Design the rear half of the torso of a 650 g toy robot; 60,000 a year, indoor play. x runs forward from the seam, y from the centreline, z is height.

- Chest half: outline 79 mm wide, z 169.5 to 269.5. Its 4.6 mm posts for 2.3 mm screws end at (x, y, z) = (2, ±28.5, 181), (12, ±31.5, 229.5) and (11, ±7, 260).
- Backpack: lies on x = −27, with 2.3 mm screws at (y, z) = (±21, 200) and (±16, 243). Its lead, plugs fitted, needs 15 × 8 mm at (0, 213).
- Held between the halves: a 14 mm neck post at x = 4; the pelvis neck, x −18 to 11, y ±18.6; motor leads at y ±31.5.
- Shoulders, at x = 0, z = 251: 13.3 mm bearing tubes, which nothing else keeps from sliding outward, start at y = ±17.3. Each shaft inside ends in a 17 mm crank at y = ±15 to 17.

A child may pull an arm outward with 30 N. The shaft must stay in.

The back closes the torso and also locks the arms, so one moulding does both. ABS with 2 mm walls takes the screws and knocks; about 1° of draft lets it leave the mould rearward.

Six 7.2 mm tubes run forward past the seam to the chest's posts. Each seats its post in a short spigot and has a 4.8 mm well for the screw head, so all six go in from behind. Four blind posts take the pack's screws.

At each shoulder two 1.8 mm webs cradle the tube with about 0.2 mm to spare and reach 7 mm past the seam. Their inner ends stand about 0.3 mm outside the crank and overlap its rim by 1.6 mm, so an outward pull ends there. A plate between them, notched for the tube, stands about 0.5 mm outside the crank and backs them up: the 17 mm crank can't pass the 13.6 mm notch.

Neck, pelvis and leads lie in notches open at the seam, so everything is laid in before closing. Inside corners round the rear wall and at the tubes' roots have 0.5 to 0.7 mm radii. The roots of the webs, plates and pack posts are drawn sharp, where a knock could start a crack; they need 0.5 mm too before the mould is made.

The model, in FreeCAD:

```python
"""Back."""

import math
import FreeCAD as App
import Part
from FreeCAD import Vector

WALL = 2
MID = WALL / 2
DRAFT = 1
BOSS_DRAFT, BORE_DRAFT = 0.7, 0.6
SHUT_OFF = 3  # lean of an opening's sides where the core shuts on the cavity
BACK_CORNER = 0.7
ROOT = 0.5
FAR = 400
PILOT = 1.84
CLEARANCE = 2.5
HEAD_BORE = 4.8
TUBE, POST, GRIP, SPIGOT = 7.2, 4.6, 1.6, 0.8
SIDES = 1, -1
HEAD_X = 4
SHOULDER_Z = 251
LEG_Y = 31.5
NECK_D = 14
TORSO_BOTTOM, TORSO_TOP, BACK_X = 169.5, 269.5, -27
TORSO_FRONT = [(0, 182.5, 200), (39.6, 187.5, 2.5), (39.3, 233.5, 3), (25.4, 243.6, 1), (21.5, TORSO_TOP, 3.5)]
WAIST_HALF, WAIST_BACK = 36.5, -23
TORSO_SCREWS = [(-28.5, 181, 2), (28.5, 181, 2), (-31.5, 229.5, 12), (31.5, 229.5, 12), (-7, 260, 11), (7, 260, 11)]
LEAD_NOTCH = (5, 3.4)
BASE_SCREWS = [(-21, 200), (21, 200), (-16, 243), (16, 243)]
PACK_WIRE_HOLE, PACK_WIRE_SLOT = (0, 213), (15, 8)  # passes the power lead with its plugs on
BARREL_TUBE = 13.4
CRANK_Y = 15
FORK = 1.8
FORK_TIP = 7
PELVIS_HALF = 19
PELVIS_NECK = (-18, 11)


def spot(axis, u, v, w):
    """The point (u, v) of an outline that lies at w along the axis."""
    return Vector(*{"x": (w, u, v), "y": (u, w, v), "z": (u, v, w)}[axis])


def corners(points):
    return [(Vector(p[0], p[1], 0), p[2] if len(p) > 2 else 0) for p in points]


def both(half):
    """An outline that is symmetric about u = 0, from one of its halves."""
    return [*half, *[(-p[0], *p[1:]) for p in half[::-1] if p[0]]]


def oblong(u0, u1, v0, v1, radius=0):
    return [(u0, v0, radius), (u1, v0, radius), (u1, v1, radius), (u0, v1, radius)]


def centred(at, width, height, radius=0):
    return oblong(at[0] - width / 2, at[0] + width / 2, at[1] - height / 2, at[1] + height / 2, radius)


def flared(u0, u1, v0, v1):
    """An opening across the seam u = 0, whose sides lean outward from both ends to the seam."""
    lean = max(-u0, u1) * slope(SHUT_OFF)
    return [(u0, v0), (0, v0 - lean), (u1, v0), (u1, v1), (0, v1 + lean), (u0, v1)]


def slope(angle):
    return math.tan(math.radians(angle))


def inset(points, by):
    """The outline moved inward by one distance."""
    c, n = corners(points), len(points)
    hand = math.copysign(1, sum(c[k - 1][0].cross(c[k][0]).z for k in range(n)))
    out = []
    for k, (p, radius) in enumerate(c):
        a, b = (p - c[k - 1][0]).normalize(), (c[(k + 1) % n][0] - p).normalize()
        turn = a.cross(b).z * hand
        move = (b - a) * (by / turn)
        out.append((p.x + move.x, p.y + move.y, radius and max(radius - math.copysign(1, turn) * by, 0.4)))
    return out


def outline(axis, points, w):
    """Lines and corner arcs; an arc that would overrun its edge is made smaller."""
    c, n = corners(points), len(points)
    sides = [c[(k + 1) % n][0] - c[k][0] for k in range(n)]
    halves = [sides[k - 1].getAngle(sides[k]) / 2 for k in range(n)]
    runs = [c[k][1] * math.tan(halves[k]) for k in range(n)]
    room = [min(1, 0.96 * sides[k].Length / (runs[k] + runs[(k + 1) % n] + 1e-9)) for k in range(n)]
    arcs = []
    for k, (p, _) in enumerate(c):
        run = runs[k] * min(room[k - 1], room[k])
        a, b = Vector(sides[k - 1]).normalize(), Vector(sides[k]).normalize()
        bulge = (b - a).normalize() * (run * math.tan(halves[k] / 2)) if run > 1e-6 else Vector()
        arcs.append([spot(axis, q.x, q.y, w) for q in (p - a * run, p + bulge, p + b * run)])
    edges = []
    for arc, following in zip(arcs, arcs[1:] + arcs[:1]):
        if (arc[0] - arc[2]).Length > 1e-6:
            edges.append(Part.Arc(*arc).toShape())
        edges.append(Part.LineSegment(arc[2], following[0]).toShape())
    return Part.Wire(edges)


def block(axis, *levels):
    """A loft with straight sides through (w, outline) levels."""
    return Part.makeLoft([outline(axis, points, w) for w, points in levels], True, True)


def prism(axis, points, w0=-FAR, w1=FAR, draft=0):
    """An extrusion from w0 to w1 that narrows by its draft."""
    if draft:
        return block(axis, (w0, points), (w1, inset(points, abs(w1 - w0) * slope(draft))))
    return Part.Face(outline(axis, points, w0)).extrude(spot(axis, 0, 0, w1 - w0))


def pad(axis, points, w0, w1, edge, t=0, draft=DRAFT):
    """Half a shell from its seam w0 to its face w1, with a rounded edge; with t, what lies t under its skin."""
    way = math.copysign(1, w1 - w0)
    lead, top = way * (t > 0), w1 - way * t
    solid = prism(axis, inset(points, t - abs(lead) * slope(draft)), w0 - lead, top, draft)
    face = min(solid.Faces, key=lambda f: abs(f.CenterOfMass.dot(spot(axis, 0, 0, 1)) - top))
    return solid.makeFillet(edge - t, face.Edges) if edge - t > 0.5 else solid


def rod(axis, at, d, w0, w1, draft=0):
    """A round feature of diameter d at w0 that widens toward w1 by its draft."""
    return turned(axis, [(0, w0), (d / 2, w0), (d / 2 + abs(w1 - w0) * slope(draft), w1), (0, w1)], at)


def turned(axis, profile, at=(0, 0)):
    """A revolve of (radius, w) corners about the axis."""
    across = math.copysign(0.6, at[0])
    points = [spot(axis, at[0] + across * r, at[1] + 0.8 * r, w) for r, w in profile]
    face = Part.Face(Part.makePolygon(points + points[:1]))
    return face.revolve(spot(axis, at[0], at[1], 0), spot(axis, 0, 0, 1), 360)


def slab(axis, w0, w1):
    return prism(axis, oblong(-FAR, FAR, -FAR, FAR), w0, w1)


def slot(axis, at, size, w0, w1):
    return prism(axis, centred(at, *size, size[1] / 2), w0, w1)


def rib(axis, u0, u1, v0, v1, tip, root):
    """A rib that has these sizes at its tip and thickens toward its root."""
    return prism(axis, oblong(u0, u1, v0, v1), tip, root, -BOSS_DRAFT)


def tubes(axis, screws, root):
    """Screw tubes that stand on the wall toward root, each ending in a spigot round its post."""
    return [rod(axis, s, TUBE, s[2] - math.copysign(SPIGOT, root - s[2]), root, BOSS_DRAFT) for s in screws]


def tube_bores(axis, screws, root):
    """Spigot seat, clearance hole and well for the head."""
    out = []
    for u, v, meet in screws:
        way, seat = math.copysign(1, root - meet), POST / 2 + 0.1
        steps = [(0, -2), (seat + 0.3, -2), (seat + 0.3, -SPIGOT), (seat, -SPIGOT + 0.3), (seat, 0), (CLEARANCE / 2, 0), (CLEARANCE / 2, GRIP), (HEAD_BORE / 2, GRIP),
                 (HEAD_BORE / 2 + abs(root - meet) * slope(BOSS_DRAFT), abs(root - meet)), (0, abs(root - meet))]
        out.append(turned(axis, [(r, meet + way * w) for r, w in steps], (u, v)))
    return out


def posts(axis, places, root, tip):
    return [rod(axis, p, POST, tip, root, BOSS_DRAFT) for p in places]


def pilots(axis, places, depth, tip, d=PILOT):
    """Pilot holes with a lead-in; the sign of depth is the way the screw goes."""
    way = math.copysign(1, depth)
    steps = [(0, -0.2), (d / 2 + 0.3, -0.2), (d / 2 + 0.3, 0), (d / 2, 0.3), (d / 2 - abs(depth) * slope(BORE_DRAFT), abs(depth)), (0, abs(depth))]
    return [turned(axis, [(r, tip + way * w) for r, w in steps], p) for p in places]


def within(features, room):
    """Features cut off where they leave the room."""
    return [solid for feature in features for solid in feature.common(room).Solids]


def inside_corners(shape, x, longer=0.01):
    """The hollow edges at which two faces meet at 50 degrees or more, and whose middle lies at x."""
    out = []
    for edge in shape.Edges:
        if edge.Degenerated or edge.Length <= longer:
            continue
        middle = edge.valueAt(edge.getParameterByLength(edge.Length / 2))
        if abs(middle.x - x) > 0.1:
            continue
        faces = shape.ancestorsOfType(edge, Part.Face)
        if len(faces) != 2:
            continue
        a, b = [face.normalAt(*face.Surface.parameter(middle)) for face in faces]
        # a step along one normal and against the other ends in material only at a hollow edge
        if a.getAngle(b) > math.radians(50) and shape.isInside(middle + (a - b) * 0.02, 1e-6, False):
            out.append(edge)
    return out


WAIST = oblong(-WAIST_HALF, WAIST_HALF, TORSO_BOTTOM, 194, 2)


def back_skin(t=0):
    return pad("x", both(TORSO_FRONT), 0, BACK_X, 2, t).fuse(pad("x", WAIST, 0, WAIST_BACK, 1.4, t)).removeSplitter()


def waist_hollow():
    """The room inside the waist, rounded along its back; its top end lies in the torso's hollow."""
    half = pad("x", WAIST, 0, WAIST_BACK, 1.4, WALL).common(Part.makeBox(40, 40, 30, Vector(-30, 0, 160)))
    back = [e for e in half.Edges if abs(e.CenterOfMass.x - WAIST_BACK - WALL) < 0.01]
    half = half.makeFillet(BACK_CORNER, [e for e in back if e.CenterOfMass.y > 0.01 and e.CenterOfMass.z < 189.9])
    return half.fuse(half.mirror(Vector(0, 0, 0), Vector(0, 1, 0))).removeSplitter()


def torso_notches():
    """Openings in the seam: neck post, shoulder barrels, motor leads and pelvis."""
    r = NECK_D / 2 + 0.08
    return [prism("z", flared(HEAD_X - r, HEAD_X + r, -r, r), TORSO_TOP - 4, TORSO_TOP + 1),
            *[rod("y", (0, SHOULDER_Z), BARREL_TUBE + 0.2, side * CRANK_Y, side * 27) for side in SIDES],
            *[prism("z", centred((0, side * LEG_Y), *LEAD_NOTCH), TORSO_BOTTOM - 1, TORSO_BOTTOM + 3) for side in SIDES],
            prism("z", flared(PELVIS_NECK[0] - 0.1, PELVIS_NECK[1] + 0.1, 0.3 - PELVIS_HALF, PELVIS_HALF - 0.3), TORSO_BOTTOM - 1, TORSO_BOTTOM + 4)]


def shoulder_forks():
    """On each side a channel, boxed in with the side wall, catches the crank and cradles the barrel; its two webs reach on past the seam, along the chest's wall."""
    inner, gap = CRANK_Y + WALL + 0.4, BARREL_TUBE / 2 + 0.25
    room = back_skin(MID).common(slab("x", -FAR, 0))
    room = room.fuse(prism("x", inset(both(TORSO_FRONT), WALL + 0.12), 0, FORK_TIP, DRAFT)).removeSplitter()
    forks = []
    for side in SIDES:
        plate = rib("x", side * (inner + 0.09), side * (inner + FORK - 0.1), SHOULDER_Z - gap - 0.5, SHOULDER_Z + gap + 0.5, 0, BACK_X)
        webs = [rib("x", side * inner, side * 30, SHOULDER_Z + way * gap, SHOULDER_Z + way * (gap + FORK), FORK_TIP, BACK_X) for way in SIDES]
        ramp = prism("z", [(FORK_TIP - 3, side * (inner - 0.4)), (FORK_TIP + 1, side * (inner - 0.4)), (FORK_TIP + 1, side * (inner + 1.1))])
        forks.append(plate.fuse(webs).removeSplitter().cut(ramp))
    return within(forks, room)


room = back_skin(MID).fuse(slab("x", 0, 30)).removeSplitter()
hollow = pad("x", both(TORSO_FRONT), 0, BACK_X, 2, WALL).fuse(waist_hollow()).removeSplitter()
part = back_skin().cut(hollow).removeSplitter()
part = part.makeFillet(BACK_CORNER, inside_corners(part, BACK_X + WALL))
features = within(tubes("x", TORSO_SCREWS, BACK_X - 1) + posts("x", BASE_SCREWS, BACK_X - 1, BACK_X + 8), room)
part = part.fuse(features + shoulder_forks()).removeSplitter()
part = part.makeFillet(BACK_CORNER, inside_corners(part, WAIST_BACK + WALL, math.pi * TUBE))
roots = [e for e in inside_corners(part, BACK_X + WALL, math.pi * TUBE) if isinstance(e.Curve, Part.Circle)]
part = part.makeFillet(ROOT, roots)
part = part.cut(tube_bores("x", TORSO_SCREWS, BACK_X - 1) + pilots("x", BASE_SCREWS, 6.8, BACK_X)).removeSplitter()
part = part.cut(torso_notches() + [slot("x", PACK_WIRE_HOLE, PACK_WIRE_SLOT, BACK_X - 1, BACK_X + 3)]).removeSplitter()

result = part
Part.show(result)
```
